The hub of a flask's stirring rotor hangs and turns on a fixed 8 mm glass shaft. Heights are from the hub's lower end. The shaft's foot, 14.5 mm across and 6 mm high, has its bearing face at 98.35 mm, with a 1 mm root radius. A magnetic bar of 15.9 mm crosses at 11.5 mm and must be held without fasteners. Square to it stands a 1.6 mm blade, which fills the middle up to 44.4 mm and has tabs reaching in to 9.5 mm from the axis, from 116 to 145 mm.

A sleeve of 25.2 mm bore is pressed over the top down to 127 mm, ending flush at 146 mm. A soft plug of 19 mm, pushed in from below, stops 2 mm under the foot. The bearing load is about 5 N at 150 rpm, without grease; the hub stands in medium and is steamed at 121 °C.

Running dry on glass decides the material: PTFE. It can't be injection moulded, so the hub is turned from rod to 25.4 mm, 0.2 mm over the sleeve's bore, and bored from both ends.

The upper 47 mm runs on the shaft in an 8.3 mm bore, with 0.3 mm of play. Its step is relieved to 10.4 mm to make room for the foot's root radius. The foot turns in a 15.5 mm pocket; below this the bore opens to 17 mm, and the shoulder between them stops the plug. A 20 mm funnel at the mouth leads the plug in.

The cross hole is 15.65 mm, 0.25 mm tight on the bar, which friction alone holds. A 1.8 mm slot, 45 mm long, takes the blade. Two upper slots, 3.5 mm deep, take its tabs and leave 5 mm of wall round the bearing; they run out with the saw's radius.

The part in build123d (millimetres):

```python
"""Holder. The bar lies along X, the blade in the YZ plane."""

from math import radians, sin
from build123d import *

RIM_Z = 296
LINER_T = 3
LINER_SQUEEZE = 0.45  # of the liner between the flask's rim and its cap, from which the shaft hangs
CEILING_Z = RIM_Z + LINER_T - LINER_SQUEEZE
SEAT_H = 7.5
SHAFT_L = 189
BEARING_D = 8.3
FOOT_H = 6
HEAD_H = 7.3
SPLIT_BORE = 6
SPLIT_CORD = 2.6
SPLIT_PRESS = 0.04
CONE_D = 11.2  # mouths of two 90 degree cones, in the cap and in its nut, that clamp a split ring in the shaft's groove
SPLIT_R = (SPLIT_BORE + SPLIT_CORD) / 2
CONE_GAP = SPLIT_R + SPLIT_CORD / 2 / sin(radians(45)) - CONE_D / 2 - SPLIT_PRESS  # from each mouth to the ring's middle: room to tighten further
SPLIT_Z = CEILING_Z - SEAT_H - CONE_GAP
SHAFT_Z = SPLIT_Z + HEAD_H - SHAFT_L
ROTOR_Z = 16.5
HOLDER_D, HOLDER_L, EDGE = 25.4, 146, 0.5
STEP_Z, STEP_CONE_D = SHAFT_Z + FOOT_H - ROTOR_Z, 10.4  # the step hangs on the shaft's foot
HOLDER_BORE, HOLDER_MOUTH, POCKET_D, ROTOR_LIFT = 17, 20, 15.5, 2  # the foot runs in a close pocket at the bore's end
SLOT_W, SLOT_L = 1.8, 45
TAB_L, TAB_DEPTH, SAW_D = 30, 3.5, 125  # upper slots, run out by the saw
POCKET_Z = STEP_Z - FOOT_H - ROTOR_LIFT  # the plug is pushed up to this shoulder, so that the bore below it drains
BAR_D = 15.9
BAR_Z = 11.5
BAR_TIGHT = 0.25
STANDING = (Align.CENTER, Align.CENTER, Align.MIN)

with BuildPart() as holder:
    Cylinder(HOLDER_D / 2, HOLDER_L, align=STANDING)
    chamfer(holder.edges().filter_by(GeomType.CIRCLE), EDGE)
    with Locations(Rot(X=180)):
        CounterSinkHole(HOLDER_BORE / 2, HOLDER_MOUTH / 2, depth=POCKET_Z, counter_sink_angle=60)
    Cylinder(POCKET_D / 2, STEP_Z, align=STANDING, mode=Mode.SUBTRACT)
    with Locations(Location((0, 0, STEP_Z), (180, 0, 0))):
        CounterSinkHole(BEARING_D / 2, STEP_CONE_D / 2, counter_sink_angle=118)
    with BuildSketch(Plane.YZ):
        with Locations((0, BAR_Z)):
            Circle((BAR_D - BAR_TIGHT) / 2)
    extrude(amount=HOLDER_D, both=True, mode=Mode.SUBTRACT)
    with BuildSketch(Plane.YZ):
        Rectangle(2 * HOLDER_D, 2 * SLOT_L)
        with Locations(*[(side * (HOLDER_D / 2 - TAB_DEPTH + SAW_D / 2), HOLDER_L) for side in (-1, 1)]):
            SlotCenterToCenter(2 * TAB_L, SAW_D, rotation=90)
    extrude(amount=SLOT_W / 2, both=True, mode=Mode.SUBTRACT)

result = holder.part
```
